Two C13 outlets side by side share one earth connection, which this part makes. Datum: midway between them, on the rear face of their insulating cores; x across, z toward the plug, mm.
- Earth pins 4 (x) by 2 (y) enter at x ±10.7, y 0. Each has a chamber 5.7 across y, closed at z 18.9.
- Live contacts grip at z 12.3; earth must connect at least 1 earlier.
- The earth wire, 2.5 round copper, runs along y at x 3, z −11, and is joined before the plastic parts are fitted.
- Live neighbours: bars from y ±4.6 outward, wires 2.5 round along y at x ±9.5, z −11. Keep 2 clear of them.
- A floor lies at z −13.
- A whole plug, three pins, withdraws at 10 to 50 N.
- Air up to 45 °C; faults are cleared by a 20 A breaker.
- Volume: 360,000 a year.

It must be spring and conductor at once, so I use phosphor bronze 0.8 mm thick, tinned for soldering and stamped in a progressive die.

A bar 6.5 mm high stands on edge and is folded back on itself at both ends, 4.8 mm across. That leaves 2.2 mm to the live bars. At each fold two leaves, 4 mm wide, rise to grip a pin. Their throat is 0.8 mm, so a 2 mm pin moves each leaf 0.6 mm. Part of that travel comes from the fold twisting, which softens the spring. I estimate about 7 N a leaf, to be tested. The tips flare to about 2.2 mm to lead the pin in.

The throat stands 1.5 mm nearer the plug than the live ones, so earth connects first. Between the clips only one side of the loop remains. It carries a tail 5.2 mm wide, with a 2.6 mm fork that straddles the wire for soldering. The fold's inner radius is 1.6 mm, two thicknesses.

The model, in FreeCAD:

```python
"""Earth contact."""

import FreeCAD as App
import Part
from FreeCAD import Vector

COLUMN_X = 12.7
C13_OFFSET = 4
EARTH_X = COLUMN_X - C13_OFFSET / 2
STRIP, STRIP_R, LEAF_R, BAR_H = 0.8, 1.6, 2.4, 6.5
BAR_Y = STRIP_R + STRIP / 2
C13_LEAF = 4
THROAT_H, EARTH_LEAD = 12.6, 1.5  # earth clips stand nearer the face, so that they make first and break last
C13_EARTH_LINE = [
    (BAR_Y, 0),
    (BAR_Y, 1.5),
    (0.75, THROAT_H + EARTH_LEAD),
    (1.5, THROAT_H + EARTH_LEAD + 2.1),
]
TAIL_W, TAIL_L, TAIL_NOTCH = 5.2, 13, 2.6
BUS_DROP = 11
BUS_EARTH = 3
C13_FOLD = C13_LEAF / 2 + STRIP


def folded_side(line, x, offset, radius):
    """One side of a bent sheet's section in the plane at x: its lines and bends, from start to end."""
    points = [Vector(x, y, z) for y, z in line]
    runs = [(b - a).normalize() for a, b in zip(points, points[1:])]
    normals = [Vector(0, -u.z, u.y) for u in runs]
    curves = []
    last = points[0] + normals[0] * offset
    for i, p in enumerate(points[1:-1]):
        u, v, m, n = runs[i], runs[i + 1], normals[i], normals[i + 1]
        turn = u.cross(v).x
        side = 1 if turn > 0 else -1
        setback = radius * abs(turn) / (1 + u.dot(v))
        start, end = p - u * setback, p + v * setback
        centre = start + m * (side * radius)
        middle = centre - (m + n).normalize() * (side * radius - offset)
        start, end = start + m * offset, end + n * offset
        curves += [Part.LineSegment(last, start), Part.Arc(start, middle, end)]
        last = end
    curves.append(Part.LineSegment(last, points[-1] + normals[-1] * offset))
    return curves


def folded(line, width, t, r):
    """A bent sheet, from the middle line of its section in YZ, centred on x = 0."""
    left = folded_side(line, -width / 2, t / 2, r + t / 2)
    right = folded_side(line, -width / 2, -t / 2, r + t / 2)
    top = Part.LineSegment(left[-1].EndPoint, right[-1].EndPoint)
    bottom = Part.LineSegment(right[0].StartPoint, left[0].StartPoint)

    section = Part.Wire([c.toShape() for c in left + [top] + right[::-1] + [bottom]])
    return Part.Face(section).extrude(Vector(width, 0, 0))


def slot(x, r, h):
    """A block with round ends about x and -x, its top on z = 0."""
    a, b, c, d = Vector(-x, -r, 0), Vector(x, -r, 0), Vector(x, r, 0), Vector(-x, r, 0)
    curves = [
        Part.LineSegment(a, b),
        Part.Arc(b, Vector(x + r, 0, 0), c),
        Part.LineSegment(c, d),
        Part.Arc(d, Vector(-x - r, 0, 0), a),
    ]
    outline = Part.Wire([curve.toShape() for curve in curves])
    return Part.Face(outline).extrude(Vector(0, 0, -h))


def contact(clip_xs, line, leaf_w, fold_x, gaps, tails):
    """The bar's top edge lies on z = 0. It is a loop with folds at x = fold_x and -fold_x, opened by gaps (from x, to x, side). Each tail's fork straddles the bus wire."""
    part = slot(fold_x, BAR_Y + STRIP / 2, BAR_H).cut(slot(fold_x, BAR_Y - STRIP / 2, BAR_H))
    for x0, x1, side in gaps:
        corner = Vector(x0, side * BAR_Y - BAR_Y, -BAR_H)
        part = part.cut(Part.makeBox(x1 - x0, 2 * BAR_Y, BAR_H, corner))

    pieces = []
    leaf = folded(line, leaf_w, STRIP, LEAF_R)
    mirrored = leaf.mirror(Vector(0, 0, 0), Vector(0, 1, 0))
    for x in clip_xs:
        pieces.append(leaf.translated(Vector(x, 0, 0)))
        pieces.append(mirrored.translated(Vector(x, 0, 0)))

    for x, y in tails:
        back = y - STRIP / 2
        w, n = TAIL_W / 2, TAIL_NOTCH / 2
        corners = [
            Vector(x + n, back, -BUS_DROP),
            Vector(x + n, back, -TAIL_L),
            Vector(x + w, back, -TAIL_L),
            Vector(x + w, back, -BAR_H),
            Vector(x - w, back, -BAR_H),
            Vector(x - w, back, -TAIL_L),
            Vector(x - n, back, -TAIL_L),
            Vector(x - n, back, -BUS_DROP),
        ]
        notch = Part.Arc(corners[-1], Vector(x, back, -BUS_DROP + n), corners[0])
        outline = Part.Wire(Part.makePolygon(corners).Edges + [notch.toShape()])
        pieces.append(Part.Face(outline).extrude(Vector(0, STRIP, 0)))
    return part.fuse(pieces).removeSplitter()


clip_x = EARTH_X
bus_x = BUS_EARTH
line = C13_EARTH_LINE

inner = clip_x - C13_LEAF / 2

result = contact((-clip_x, clip_x), line, C13_LEAF, clip_x + C13_FOLD, [(-inner, inner, -1)], [(bus_x, BAR_Y)])
Part.show(result)
```
